A belt-driven spindle turns the brush roller of a cleaning robot. Its bearings need a housing in the unit's end plate.

Datum: the plate's inner face, outward positive. The plate is 6.35 mm thick, with a 40.3 mm hole and two M6 threads 53 mm apart, reached from the inside with cap screws. Two 6002 bearings (15 x 32 x 9), pressed on the spindle with 4.5 mm between them, begin at −17. Spindle and bearings slide in together from outside, and the outer rings stand still.

The roller's end turns at −20, and the belt pulley's face at +10. The belt pulls sideways with up to 500 N at +28. Gritty water is about, but the bearings have their own seals. Yearly need: 120.

Only 30 mm lie between roller and pulley, and the bearing pair takes 22.5 of them. The housing therefore passes through the plate. It runs from −18.5 to +9.4, which leaves 1.5 mm to the roller and 0.6 mm to the pulley.

It is turned from 6061 bar and anodised. The bearing seat and the 40 mm barrel that locates in the plate share one axis.

The seat is 32.01 mm, so the standing outer rings slide in. They stop against a shoulder with a 28 mm opening. A circlip groove at +5.5 holds them from outside.

A 68 mm flange, 6.5 mm thick, lies on the plate's inner face. It has two 6.6 mm holes for the M6 screws, whose heads clear the barrel by 1.5 mm.

The belt pulls outside both bearings. The outer one sees 500 x 40.5 / 13.5 = 1500 N, and it sits right at the plate.

The part in CadQuery (millimetres):

```python
"""Spindle housing."""

import cadquery as cq

CLEAR = {3: 3.4, 4: 4.5, 5: 5.5, 6: 6.6, 8: 9, 10: 11, 12: 13}
LEAD_IN = 0.5
SLIP = 0.01
B6002_OUTSIDE, B6002_WIDTH, B6002_GROOVE, B6002_SLOT = 32, 9, 33.7, 1.3
SPINDLE_SEAT = -17
SPINDLE_GAP = 4.5
SPINDLE_BARREL = 40
SPINDLE_FLANGE = 68
SPINDLE_STACK = 2 * B6002_WIDTH + SPINDLE_GAP
BEARING_BOLT = 26.5
PULLEY_FROM = 10
BEARING_FLANGE = 6.5


def disc(d, z0, z1):
    return cq.Workplane("XY", origin=(0, 0, z0)).circle(d / 2).extrude(z1 - z0)


def bearing_bore(seat, stack, mouth, over):
    """A bore for bearings from their shoulder to the mouth, with the circlip's groove behind them."""
    bore = disc(B6002_OUTSIDE + over, seat, mouth)
    return bore.union(disc(B6002_GROOVE, seat + stack, seat + stack + B6002_SLOT))


SPINDLE_HOUSING_ENDS = (SPINDLE_SEAT - 1.5, PULLEY_FROM - 0.6)
SPINDLE_HOUSING_HOLES = [(x, 0) for x in (-BEARING_BOLT, BEARING_BOLT)]

start, end = SPINDLE_HOUSING_ENDS
barrel = disc(SPINDLE_BARREL, start, end).faces("<Z or >Z").edges().chamfer(LEAD_IN)
flange = disc(SPINDLE_FLANGE, -BEARING_FLANGE, 0).faces("<Z").edges().chamfer(LEAD_IN)
bolt_holes = (
    cq.Workplane("XY")
    .pushPoints(SPINDLE_HOUSING_HOLES)
    .circle(CLEAR[6] / 2)
    .extrude(-BEARING_FLANGE)
)

housing = (
    barrel.union(flange)
    .cut(disc(B6002_OUTSIDE - 4, start, end))
    .cut(bearing_bore(SPINDLE_SEAT, SPINDLE_STACK, end, SLIP))
    .faces(">Z")
    .edges(cq.selectors.RadiusNthSelector(0))
    .chamfer(LEAD_IN)
    .cut(bolt_holes)
)

result = housing
```
